This arm turns the wafer's rotation sleeve by 7° each way, and is also the pipe that brings the wafer its vacuum (-0.08 MPa) or nitrogen (0.1 MPa).

All radii are from the rotation axis. The sleeve's wall runs from 29 to 35.9 mm. It has an M6 x 0.5 thread through it and a flat seat, 8.5 mm across, at 35.7 mm. A ring turns directly inside the wall and must not be touched; it collects the gas from the arm's inner end. From 36 to 42 mm the arm passes a housing slot 8.1 mm high. At 61 mm a screw and a sprung plunger hold it from both sides, their tips 8 mm apart at mid-travel. The fork that carries them ends at 68 mm, and an M5 hose elbow has to sit in front of it.

A hard push on the rotation lever puts 104 N sideways on the arm at 61 mm. Thirty a year, clean room.

Vacuum passage and lever share one turned rod. It is 8 mm in diameter, which passes the 8.1 mm slot and fills the space between screw and plunger.

The M6 x 0.5 end stops at 29.3 mm radius, 0.3 mm short of the sleeve's bore, so it can't touch the ring. The shoulder seats at 35.7 mm. The outer end is at 74 mm, 6 mm in front of the fork, and is tapped M5 for the elbow.

The bore is 2.5 mm at the threaded end, to leave metal there. From the outer end a 4.2 mm drill, the M5 tapping size, goes 30 mm deep, so the thin drill has only about 15 mm left to cut.

The weakest place is the undercut behind the thread, 5.3 mm outside and 2.5 mm inside: 104 N × 26.8 mm / 13.9 mm³ = 200 MPa. Soft stainless would be close to yielding. 17-4PH, bought heat treated, has ample reserve and needs no coat.

The part in OpenSCAD (millimetres):

```openscad
// Tangent arm.

$fn = 96;

SLEEVE_D = 72;
SKIRT_D = 58;
ARM_D = 8;
ARM_END = 74;
ARM_SEAT = SLEEVE_D / 2 - 0.3;
ARM_START = SKIRT_D / 2 + 0.3;

THREAD_D = 6;
PITCH = 0.5;
RELIEF_W = max(2 * PITCH, 1.5);
RELIEF_R = THREAD_D / 2 - 0.7 * PITCH;
EDGE = 0.4;
eps = 0.01;

// The arm's outside, with the undercut of its thread at the shoulder.
module arm() {
    rotate_extrude()
        polygon([
            [0, ARM_START],
            [THREAD_D / 2 - EDGE, ARM_START],
            [THREAD_D / 2, ARM_START + EDGE],
            [THREAD_D / 2, ARM_SEAT - RELIEF_W],
            [RELIEF_R, ARM_SEAT - RELIEF_W],
            [RELIEF_R, ARM_SEAT],
            [ARM_D / 2, ARM_SEAT],
            [ARM_D / 2, ARM_END - EDGE],
            [ARM_D / 2 - EDGE, ARM_END],
            [0, ARM_END]
        ]);
}

// A hole that goes down from z = 0, with the drill's point under it.
module drilled(d, depth) {
    rotate_extrude()
        polygon([
            [0, eps],
            [d / 2, eps],
            [d / 2, -depth],
            [0, -depth - 0.3 * d]
        ]);
}

difference() {
    arm();

    // carries the wafer's vacuum
    translate([0, 0, SKIRT_D / 2])
        cylinder(d = 2.5, h = ARM_END - SKIRT_D / 2);

    translate([0, 0, ARM_END])
        drilled(4.2, 30);

    // M5 thread
    translate([0, 0, ARM_END - 6])
        cylinder(d = 5, h = 6 + eps);
}
```
